Users set an air cylinder's stroke by turning this sleeve on the tail of its rod. Distances are from the rear cover's outer face, with the rod at home.

- Rod: smooth, 11.97 mm in diameter, up to a shoulder at 32 mm; then M10 × 1.25 thread from 34.5 to 78 mm.
- Bumper: a plastic ring, 5 mm thick and 25.4 mm across, on the sleeve's front end. Its 18.3 mm spigot, 4 mm long, presses into the sleeve and must stay there.
- Setting: the bumper's face moves from 5 to 30 mm, and 5 mm should be a positive limit.
- Lock nut: 6 mm thick, jammed against the rear end at 15 N m and fully on the thread at every setting. The sleeve is held with an ordinary spanner.
- Blows of 2.3 kN, indoor air, frequent handling.

We need 3,000 a year.

At the shortest setting the sleeve's mouth stands at 10 mm and the rod's shoulder at 32 mm. A 13 mm bore, 22 mm deep, therefore swallows the smooth rod, and its floor meets the shoulder as the positive limit.

The sleeve is 37 mm long, so the nut ends flush with the rod at full stroke. That leaves 15 mm of M10 × 1.25 thread, of which at least nine turns engage the rod at every setting to carry the blows.

The mouth has an 18 mm recess behind a 17.4 mm lip, which bites into the bumper's spigot.

The rear 8 mm is a hexagon for a 22 mm spanner. Its corners are turned to 24.6 mm, below the 25 mm body, and its flats run out in a 45 degree cone. Free-cutting steel suits this much turning and tapping; nickel plating protects it in handling.

CAD program (build123d, mm):

```python
"""Stop sleeve. z = 0 is the mouth; two of the flats face along x."""

from build123d import *

ADJUSTMENT = 25  # how far the sleeve can shorten the stroke
EDGE = 0.3  # broken edges and small lead-ins
ADJUST_THREAD = 10
CHROME_OVERRUN = 2  # keeps the rear wiper on the chrome at full stroke
STOP_T = 5
STOP_SEAT_D = 18
STOP_SEAT_DEPTH = 4.5
STOP_LIP_D = 17.4
STOP_LIP_L = 1.5
SLEEVE_D, SLEEVE_L = 25, 37
SLEEVE_AF, SLEEVE_HEX_L = 22, 8  # for a 22 mm spanner; the flats run out in a 45 degree cone
SLEEVE_CORNERS_D, SLEEVE_END_R = 24.6, 1
SLEEVE_BORE_D, SLEEVE_BORE_DEPTH = 13, ADJUSTMENT + CHROME_OVERRUN - STOP_T  # passes over the chromed rod until its floor meets the shoulder
RUN_OUT = (SLEEVE_D - SLEEVE_AF) / 2
SLEEVE_ROUND_L = SLEEVE_L - SLEEVE_HEX_L - RUN_OUT
STANDING = (Align.CENTER, Align.CENTER, Align.MIN)
CUT = Mode.SUBTRACT


def disc(d, z, length, mode=Mode.ADD):
    """A round step or bore on the axis, from z upward."""
    with Locations((0, 0, z)):
        Cylinder(d / 2, length, align=STANDING, mode=mode)


def taper(d_low, d_high, z, length, mode=Mode.ADD):
    """A cone on the axis, from z upward."""
    with Locations((0, 0, z)):
        Cone(d_low / 2, d_high / 2, length, align=STANDING, mode=mode)


def rims(piece, *wanted):
    """The circular edges of the given (diameter, z)."""
    circles = piece.edges().filter_by(GeomType.CIRCLE)
    return [e for e in circles for d, z in wanted if abs(2 * e.radius - d) + (e.arc_center - Vector(0, 0, z)).length < 1e-4]


with BuildPart() as sleeve:
    disc(SLEEVE_D, 0, SLEEVE_ROUND_L)
    disc(SLEEVE_CORNERS_D, SLEEVE_ROUND_L, RUN_OUT + SLEEVE_HEX_L)
    fillet(rims(sleeve, (SLEEVE_CORNERS_D, SLEEVE_L)), SLEEVE_END_R)
    with BuildSketch(Plane.XY.offset(SLEEVE_ROUND_L)):
        Circle(SLEEVE_D)
        RegularPolygon(SLEEVE_AF / 2, 6, major_radius=False, rotation=30, mode=CUT)
    extrude(amount=RUN_OUT + SLEEVE_HEX_L, mode=CUT)
    taper(SLEEVE_D, SLEEVE_AF - 2 * EDGE, SLEEVE_ROUND_L, RUN_OUT + EDGE)
    Hole(ADJUST_THREAD / 2)
    disc(SLEEVE_BORE_D, 0, SLEEVE_BORE_DEPTH, CUT)
    disc(STOP_LIP_D, 0, STOP_SEAT_DEPTH, CUT)
    disc(STOP_SEAT_D, STOP_LIP_L, STOP_SEAT_DEPTH - STOP_LIP_L, CUT)
    chamfer(rims(sleeve, (SLEEVE_D, 0), (STOP_LIP_D, 0), (ADJUST_THREAD, SLEEVE_L)), EDGE)

result = sleeve.part
```
